One shaft takes the drive of a toy gearbox to a crank on each side, at 44 rpm and up to 12 N·mm. Positions run from the shaft's middle. The cranks push on by hand and have hexagon sockets for 2 mm across flats, from 11.5 to 15.5 mm on both sides. The last gear has the same hexagon socket, from −9.9 to −6.3 mm, and must stop at −6.3 when it is pressed on; beyond that, its bore opens to 2.55 mm. Another wheel, also bored 2.55 mm, spins freely on the shaft between −5.5 and −0.4 mm. The case lets the shaft through in 2.7 mm holes. It works dry and unlubricated, and 100,000 are needed each year.

Two jobs conflict: the sockets want a hexagon, while the free wheel wants a round bearing. So the axle has 2 mm hexagon ends and a 2.4 mm round journal between them, from −6.3 to 10.1 mm. A 2 mm hexagon is 2.31 mm over its corners, so the journal stands proud all round and its left shoulder stops the gear where it should.

Torque hardly loads it. For a 2 mm circle inside the hexagon, 16 x 12/(π x 2³) gives 7.6 MPa, so soft C10C steel will do.

At 100,000 a year I have it cold headed from wire of the journal's size. Turning would need the hexagons milled afterwards. The total length is 31 mm, which fills both crank sockets. Chamfered tips lead into the sockets, and nickel plating keeps the journal from rusting.

The model, in OpenSCAD:

```openscad
// Output axle.

$fn = 96;

RIM = 1.2;
RIB = 1.0;
LEAD = 0.3;
END_PLAY = 0.2;
// a round journal between two hexagon ends
AXLE_D = 2.4;
AXLE_AF = 2;
AXLE_L = 31;
CUP_X = 11.3;
FACE_W = 1.5;
PINION_L = 3.6;
SECOND_X = -0.4;
OUTPUT_X = SECOND_X - FACE_W - PINION_L - END_PLAY;
SHOULDER_DEPTH = 0.6;  // the axle's shoulder stops this deep in the output wheel
JOURNAL = [OUTPUT_X - SHOULDER_DEPTH, CUP_X - RIM];

// A plain pin or hole along Z.
module rod(d, start, end) {
    translate([0, 0, min(start, end)])
        cylinder(d = d, h = abs(end - start));
}

module output_axle() {
    tip = AXLE_AF / 2 - LEAD;
    end = AXLE_L / 2;

    intersection() {
        union() {
            cylinder(r = AXLE_AF / 2 / cos(30), h = AXLE_L, center = true, $fn = 6);
            rod(AXLE_D, JOURNAL[0], JOURNAL[1]);
        }
        rotate_extrude()
            polygon([
                [0, -end],
                [tip, -end],
                [tip + RIB, RIB - end],
                [tip + RIB, end - RIB],
                [tip, end],
                [0, end]
            ]);
    }
}

output_axle();
```
